This upright wall of a bathroom cabinet carries the shelves and the door. Datum: rear edge, lower end, inner face.

- Bottom and top lie 573 apart. Each sends 3.5 mm screws up to 23.5 deep at 25 and 120 from the rear, and a 6 mm dowel 17 deep at 72.5, all 6 behind the inner face.
- Fixed shelf, height 175: connector bolts (4 mm thread, 8 long) at 25 and 120, a dowel at 72.5.
- Two rails, heights 217 and 538, 9 from the rear: a bolt, with dowels 24 above and below. Dowels enter 8, at 62 N each.
- Shelf pins, 5 x 8: at 30 and 115, heights 308.5, 372.5 and 436.5.
- Hinge screws, 3 mm, entering 8.6: at 138, heights 254 and 502, and 15 above and below each; 74 N pull each.
- Hinge knuckles start 145 from the rear.
- Back, 3 thick, reaches 6 past the inner face. Five 1.2 mm nails hold it from the rear, 3.6 behind the inner face and 13 deep, at heights 46.5 to 526.5, 120 apart.
- Outer face unmarked; steam.
- 20,000 yearly.

Everything must enter from the inner face, the ends or, for the back's nails, the rear edge, because the outer face shows. I use 12 mm MDF, 573 x 145 mm, sawn, drilled and rebated from one side, with the ends bored in a jig, then painted. The front edge stops at 145 mm, just behind the hinge knuckles.

Depth is the tight dimension. Holes for dowels, bolts and pins are 9 mm deep, 1 more than what enters them, and leave 3 mm of board. The hinge pilots, 2 mm wide and 9.2 deep, leave 2.8. Three screws share each hinge's pull.

In the ends, 2.5 mm pilots run 25 mm deep so that the screws don't split the board, and the dowel holes are 18 deep. A rebate 3 mm deep and 7 wide runs the full height for the back, with 1 mm of play. The long front edges are eased by 1.5 mm to hold paint.

CAD program (OpenSCAD, mm):

```openscad
// Right side.

$fn = 96;

HEIGHT = 600;
CASE_D = 145;
T = 12;
TOP_T = 15;
THIN = 3;  // back
SIDE_H = HEIGHT - TOP_T - T;
NICHE_H = 169;
SHELF_Z = NICHE_H + T / 2;
SETBACK = 1;  // of door and fixed shelf behind the sides
EDGE_R = 1.5;
PLAY = 1;  // of back, loose shelf and lower hanging rail
REBATE_W = 7;
JOINT_INSET = 25;
JOINT_X = [-JOINT_INSET, JOINT_INSET - CASE_D];
DOWEL_X = -CASE_D / 2;
SCREW_PILOT = 2.5;
SCREW_PILOT_L = 25;
DOWEL_D = 6;
DOWEL_L = 25;
DOWEL_IN = 8;
HOLE_SPARE = 1;  // room under a dowel or bolt
BOLT_IN = 8;
BOLT_PILOT = 2.8;
HANGER_H = 70;
HANGER_PITCH = 48;
HANGER_X = -THIN - T / 2;
HANGER_Z = [SIDE_H - HANGER_H / 2, NICHE_H + T + PLAY + HANGER_H / 2];
SIDE_BOLTS = concat([for (x = JOINT_X) [x, SHELF_Z]], [for (z = HANGER_Z) [HANGER_X, z]]);
SIDE_DOWELS = concat(
    [[DOWEL_X, SHELF_Z]],
    [for (z = HANGER_Z, s = [1, -1]) [HANGER_X, z + s * HANGER_PITCH / 2]]
);
GAP_ABOVE = 2;
GAP_BELOW = 4;
DOOR_H = SIDE_H - NICHE_H - T - GAP_ABOVE - GAP_BELOW;
DOOR_X = SETBACK - CASE_D;
DOOR_Z = SIDE_H - GAP_ABOVE - DOOR_H / 2;
HINGE_Z = 124;
KNUCKLE_D = 5;
LEAF_PITCH = 15;
LEAF_HOLES = [LEAF_PITCH, 0, -LEAF_PITCH];
PIVOT_X = -CASE_D - KNUCKLE_D / 2;
LEAF_HOLE_X = DOOR_X + T / 2 - PIVOT_X;
LEAF_SCREW_Z = [for (h = [HINGE_Z, -HINGE_Z], z = LEAF_HOLES) h + z];
SMALL_PILOT = 2;
SMALL_PILOT_L = 9.2;
PEG_D = 5;
PEG_IN = 8;
PEG_X = [-30, -115];
PEG_PITCH = 64;  // three levels in the 32 mm system
NOTCH_D = 3;
PEG_Z = DOOR_Z + NOTCH_D - (T + PEG_D) / 2;
EPS = 0.01;

// Holes from the inner face, y = 0, at [x, z] points.
module drill(d, depth, points) {
    for (p = points)
        translate([p[0], EPS, p[1]])
            rotate([90, 0, 0])
                cylinder(d = d, h = depth + EPS);
}

// Holes along z from the lower end, in the middle of the thickness.
module drill_end(d, depth, xs) {
    for (x = xs)
        translate([x, -T / 2, -EPS])
            cylinder(d = d, h = depth + EPS);
}

module end_holes() {
    drill_end(SCREW_PILOT, SCREW_PILOT_L, JOINT_X);
    drill_end(DOWEL_D, DOWEL_L - DOWEL_IN + HOLE_SPARE, [DOWEL_X]);
}

// Section with rounded front edges and the rebate for the back.
module profile() {
    difference() {
        hull() {
            for (y = [-T + EDGE_R, -EDGE_R])
                translate([-CASE_D + EDGE_R, y])
                    circle(r = EDGE_R);
            translate([-THIN, -T])
                square([THIN, T]);
        }
        translate([-THIN, -REBATE_W])
            square([THIN + EPS, 2 * REBATE_W]);
    }
}

difference() {
    linear_extrude(height = SIDE_H)
        profile();

    drill(DOWEL_D, DOWEL_IN + HOLE_SPARE, SIDE_DOWELS);
    drill(BOLT_PILOT, BOLT_IN + HOLE_SPARE, SIDE_BOLTS);
    drill(PEG_D, PEG_IN + HOLE_SPARE, [for (x = PEG_X, k = [-1, 0, 1]) [x, PEG_Z + k * PEG_PITCH]]);

    end_holes();
    translate([0, 0, SIDE_H])
        mirror([0, 0, 1])
            end_holes();

    drill(SMALL_PILOT, SMALL_PILOT_L, [for (z = LEAF_SCREW_Z) [PIVOT_X + LEAF_HOLE_X, DOOR_Z + z]]);
}
```
